Each long side of a patrol robot's thin aluminium skirt needs a member that hangs it on the frame and backs up the touch-sensitive rubber edge outside it. Measure from the skirt's lower edge, at mid-length on its inner face. The frame's bracket is 90 mm wide with its top 58 mm up; it has two 9 mm holes, 22 mm either side of the middle and 26 mm inward, for M5 screws from below, and a shim of 1 to 4 mm goes on top. The rubber edge covers the lowest 18 mm of the skirt. The tyres begin 190 mm either side of the middle, and a cable comes through the skirt at 180 mm. Half the shell's weight, 45 N, hangs here, and a touch presses inward with up to 265 N. That makes 400 a year, exposed to spray.

Two jobs at right angles suggest an angle section: a level leg to sit on the bracket and an upright leg to back the rubber edge. It is folded from 3 mm 5052, because it is welded to an aluminium skirt.

The upright is 58 mm high. On a 2 mm shim it reaches from 63 mm down to 5 mm above the skirt's edge, so over the rail's length most of the rubber edge's height has metal behind it and a touch squeezes the rubber instead of denting the skirt.

The level leg reaches 40 mm inward, which leaves 14 mm beyond the screws. Its two 6.4 mm holes take pressed-in M5 nuts, so the shell can be fastened from underneath with nobody reaching inside. The play and the shims stay on the bracket's side.

At 340 mm long it ends 170 mm from the middle: 10 mm short of the cable and 20 mm short of the tyres, which keeps the wheels' room free.

The model, in build123d:

```python
"""Skirt rail. Its origin is at mid-length on the skirt's inner face, level with the underside of the level leg:
60 above the skirt's lower edge, on a 2 mm shim. y points inward and z up."""

from build123d import *

SIDES = (-1, 1)
CLINCH = {4: (5.4, 7.9, 2), 5: (6.4, 8.7, 2), 6: (8.75, 11.05, 4)}  # self-clinching nuts: hole, body, height
EDGE_BREAK = 0.3  # panels too large for the tumbler are brushed to this on both faces while they are flat
FRAME_T = 3
TAB_SCREW = (22, 296)
SHELL_T = 2
SHELL_Y = 324
SKIRT_RAIL = (340, 40, 58)  # length, reach and height of the angle behind each side bumper; it ends short of the tyres


def outline(points, radii=0, plane=Plane.XY):
    """A face through the points, with a radius at each corner."""
    radii = radii if isinstance(radii, list) else [radii] * len(points)
    with BuildSketch() as face:
        with BuildLine():
            Polyline(*points, close=True)
        make_face()
        for point, radius in zip(points, radii):
            if radius:
                fillet(face.vertices().sort_by_distance((*point, 0))[0], radius)
    return plane * face.sketch


def beside(points, gap):
    """The line that runs a gap to the left of the points."""
    ways = [(Vector(b) - Vector(a)).normalized() for a, b in zip(points, points[1:])]
    lefts = [Vector(-w.Y, w.X) for w in (ways[0], *ways, ways[-1])]
    return [tuple(Vector(p) + (a + b) * (gap / (1 + a.dot(b))))[:2] for p, a, b in zip(points, lefts, lefts[1:])]


def folded(points, thickness, radius, plane=Plane.XY):
    """The section of a bent sheet that lies to the left of the points; radius is the inner one of each bend."""
    radii = radius if isinstance(radius, list) else [radius] * (len(points) - 2)
    lefts = [(Vector(b) - Vector(a)).cross(Vector(c) - Vector(b)).Z > 0 for a, b, c in zip(points, points[1:], points[2:])]
    near = [0, *(r + thickness * left for r, left in zip(radii, lefts)), 0]
    far = [0, *(r + thickness * (not left) for r, left in zip(radii, lefts)), 0]
    return outline(points + beside(points, thickness)[::-1], near + far[::-1], plane)


def break_edges(panel, thickness, size):
    """Chamfer the outline and the windows of the panel being built. Round holes stay square, for nuts and seals seat in them."""
    def square(edge):
        normals = [face.normal_at(edge @ 0.5) for face in panel.faces() if edge in face.edges()]
        return abs(normals[0].dot(normals[-1])) < 0.5

    if size:
        chamfer(panel.edges().filter_by(lambda edge: edge.length > 1.2 * thickness and not edge.is_closed and square(edge)), size)


edge_break = EDGE_BREAK

inside, (length, reach, height) = SHELL_Y - SHELL_T, SKIRT_RAIL
with BuildPart() as rail:
    extrude(folded([(reach, FRAME_T), (0, FRAME_T), (0, FRAME_T - height)], FRAME_T, FRAME_T, Plane.YZ), length / 2, both=True)
    with Locations(*[(sx * TAB_SCREW[0], inside - TAB_SCREW[1]) for sx in SIDES]):
        Hole(CLINCH[5][0] / 2)
    break_edges(rail.part, FRAME_T, edge_break)

result = rail.part
```
